A fork is needed that holds a drone's camera ball from both sides and rolls it by 40° each way.

The ball's centre is the origin, with y rearward and x across.
- Ball: radius 36, with flats at x = ±30. It tilts about the x axis inside the fork.
- Roll motor: its output faces forward at y = 46 on the y axis, 35 across, with three M2.5 threads on a 12 mm radius.
- Tilt motor: its case stands against the fork at x = −31 on the x axis, 28 across, with three M2.5 threads on a 9.5 mm radius.
- On the other side a fixed 4 mm pin carries the ball's bearing. It reaches from x = 25 to x = 39.
- Wires, about 2.5 mm together, run from the roll motor's centre to the tilt motor's centre.

A bracket lies overhead at z = 53. The load is about 2 N, outdoors. One per craft, 80 a year.

The fork wraps closely round the ball and carries wires inside one arm, so I print it in PA12 powder, as a U with the duct built in.

The section is 8 thick and 18 high, with bends of 20 mm radius on the centreline. The back's inner face is at y = 38, 2 mm behind the ball, and the ears start at x = ±31, 1 mm off its flats. Being this close keeps the moving mass near the axes, where a small motor can hold it.

The duct is 4.6 mm, which leaves 1.7 mm of nylon either side. It opens into a wide mouth at each motor's hollow centre.

Both ears are 38 mm discs with rounded rims, which cover the tilt motor on one side and match it on the other. A 35 mm pad at the back takes the roll motor. Screws clamp 4.5 mm of nylon from counterbores. The pin's hole is 4.1 right through, so the pin is pushed in from outside and bonded once the ball is in place.

The model, in CadQuery:

```python
"""Roll yoke."""

import cadquery as cq

CLEAR = {2.5: 2.9, 3: 3.4, 4: 4.5}  # clearance holes
ROLL_MOTOR, TILT_MOTOR = (35, 15, 12), (28, 13, 9.5)  # diameter, height, screw circle radius
ROLL_Y = 61
EAR_X, EAR_D, YOKE_T, YOKE_H, YOKE_BEND = 31, 38, 8, 18, 20
YOKE_Y = ROLL_Y - ROLL_MOTOR[1] - YOKE_T / 2
DUCT_D = 4.6
MOTOR_BORE = 7
GIMBAL_GRIP = 4.5
PIVOT_BEARING = (4, 9, 4)


def duct():
    """A cable way along the three middle corners of a path, with a mouth at each end."""
    path = (
        cq.Workplane("XY")
        .moveTo(0, YOKE_Y)
        .lineTo(-bend_x, YOKE_Y)
        .tangentArcPoint((-side, bend_y), relative=False)
        .lineTo(-side, 0)
    )
    way = cq.Workplane("YZ", origin=(0, YOKE_Y, 0)).circle(DUCT_D / 2).sweep(path)
    depth = half + DUCT_D / 2 + 0.3
    roll_mouth = cq.Workplane("XZ", origin=(0, YOKE_Y + half, 0)).circle(MOTOR_BORE / 2 + 2).extrude(depth)
    tilt_mouth = cq.Workplane("YZ", origin=(-EAR_X, 0, 0)).circle(MOTOR_BORE / 2 + 2).extrude(-depth)
    return way.union(roll_mouth).union(tilt_mouth)


def motor_screws(plane, origin, radius, first, head):
    """The screws that go through a printed link into a gimbal motor, with the heads bearing on the plane.

    head is 1 if the heads lie along the plane's normal, -1 if against it.
    """
    places = cq.Workplane(plane, origin=origin).polarArray(radius, first, 360, 3)
    heads = places.circle(2.6).extrude(head * (YOKE_T - GIMBAL_GRIP + 2))
    shanks = places.circle(CLEAR[2.5] / 2).extrude(-head * GIMBAL_GRIP, combine=False)
    return heads.union(shanks)


half, side = YOKE_T / 2, EAR_X + YOKE_T / 2
bend_x, bend_y = side - YOKE_BEND, YOKE_Y - YOKE_BEND  # centre of the bends

ear = (
    cq.Workplane("YZ", origin=(EAR_X, 0, 0))
    .circle(EAR_D / 2)
    .extrude(YOKE_T)
    .faces(">X")
    .edges()
    .fillet(5)
)

yoke = (
    cq.Workplane("XY")
    .moveTo(side + half, 0)
    .lineTo(side + half, bend_y)
    .tangentArcPoint((bend_x, YOKE_Y + half), relative=False)
    .lineTo(-bend_x, YOKE_Y + half)
    .tangentArcPoint((-side - half, bend_y), relative=False)
    .lineTo(-side - half, 0)
    .lineTo(half - side, 0)
    .lineTo(half - side, bend_y)
    .tangentArcPoint((-bend_x, YOKE_Y - half), relative=False)
    .lineTo(bend_x, YOKE_Y - half)
    .tangentArcPoint((side - half, bend_y), relative=False)
    .lineTo(side - half, 0)
    .close()
    .extrude(YOKE_H / 2, both=True)
)
yoke = yoke.edges().filter(lambda e: abs(e.Center().z) > 1 and e.Center().y > 1).fillet(2)

roll_seat = cq.Workplane("XZ", origin=(0, YOKE_Y + half, 0)).circle(ROLL_MOTOR[0] / 2).extrude(YOKE_T)
pivot = cq.Workplane("YZ", origin=(EAR_X, 0, 0)).circle(PIVOT_BEARING[0] / 2 + 0.05).extrude(YOKE_T)

result = (
    yoke.union(ear)
    .union(ear.mirror("YZ"))
    .union(roll_seat)
    .cut(duct())
    .cut(motor_screws("XZ", (0, YOKE_Y + half - GIMBAL_GRIP, 0), ROLL_MOTOR[2], -90, 1))
    .cut(motor_screws("YZ", (-EAR_X - GIMBAL_GRIP, 0, 0), TILT_MOTOR[2], 180, -1))
    .cut(pivot)
)
```
